- Closes the light recess on the right of a small quadcopter's nose, seen from ahead, and lets the light out.
- Datum: a point on the recess floor; x to the right seen from ahead, y to the craft's tail, z up.
- The floor is flat, with the normal (-0.05, -0.48, 0.88), so it slopes down towards the nose.
- The recess walls are vertical. Corners in plan, with their radii: (-5.1, -3.4) R0.7; (2.8, -2.3) R2; (3.8, 1.6) R3; (1.8, 4.0) R1.6; (-2.9, 1.2) R6.
- Light from a 3 mm LED comes through a 3 mm hole in the floor at (0.3, 0.8).
- Beginners fly it into walls, so it gets knocked. Use is dry, indoors and out.
- Every gram counts.
- 200,000 a year.

The piece has to pass light and take knocks on the nose, which points to polycarbonate, here with a smoke tint. It is injection moulded.

The outline follows the recess 0.05 mm inside its walls, and its sides are vertical like theirs, so it drops straight in and locates itself. The underside is one flat face on the sloping floor, which gives the glue an even joint.

The top is part of a sphere of 15 mm radius. It stands about 1.4 mm above the floor near the middle and thins towards the edge. That puts the thickness over the hole, where the light comes through, and leaves only a low edge to catch on things.

CAD program (CadQuery, mm):

```python
"""Lamp cover right, drawn in its place on the craft: the datum on the recess floor lies at LAMP_SEAT, not at the origin."""

import cadquery as cq

LAMP = [(12.4, -49.8, 0.7), (20.3, -48.7, 2), (21.3, -44.8, 3), (19.3, -42.4, 1.6), (14.6, -45.2, 6)]  # x, y, corner radius
LAMP_SEAT, LAMP_NORMAL = (17.5, -46.4, 34.4), (-0.05, -0.48, 0.88)
LAMP_DOME_R = 15
LAMP_T = 1.4


def outline(points):
    """A closed polygon on XY; the third number rounds that corner."""
    wire = cq.Wire.makePolygon([cq.Vector(x, y, 0) for x, y, r in points], close=True)
    for x, y, r in points:
        corner = min(wire.Vertices(), key=lambda v: (v.Center() - cq.Vector(x, y, 0)).Length)
        wire = wire.fillet2D(r, [corner])
    return wire


def lamp_recess(grow):
    """The lamp's teardrop, drawn straight up from its sloping seat."""
    teardrop = cq.Workplane("XY").newObject([outline(LAMP)]).toPending().offset2D(grow).extrude(42)
    above_seat = cq.Workplane(cq.Plane(LAMP_SEAT, normal=LAMP_NORMAL)).rect(40, 40).extrude(10)
    return teardrop.intersect(above_seat)


def make_lamp_cover_right():
    seat = cq.Plane(LAMP_SEAT, normal=LAMP_NORMAL)
    centre = seat.toWorldCoords((0, 0, LAMP_T - LAMP_DOME_R)) - cq.Vector(0.4, 0.3, 0.2)
    dome = cq.Workplane("XY", origin=centre.toTuple()).sphere(LAMP_DOME_R)
    return lamp_recess(-0.05).intersect(dome)


result = make_lamp_cover_right()
```
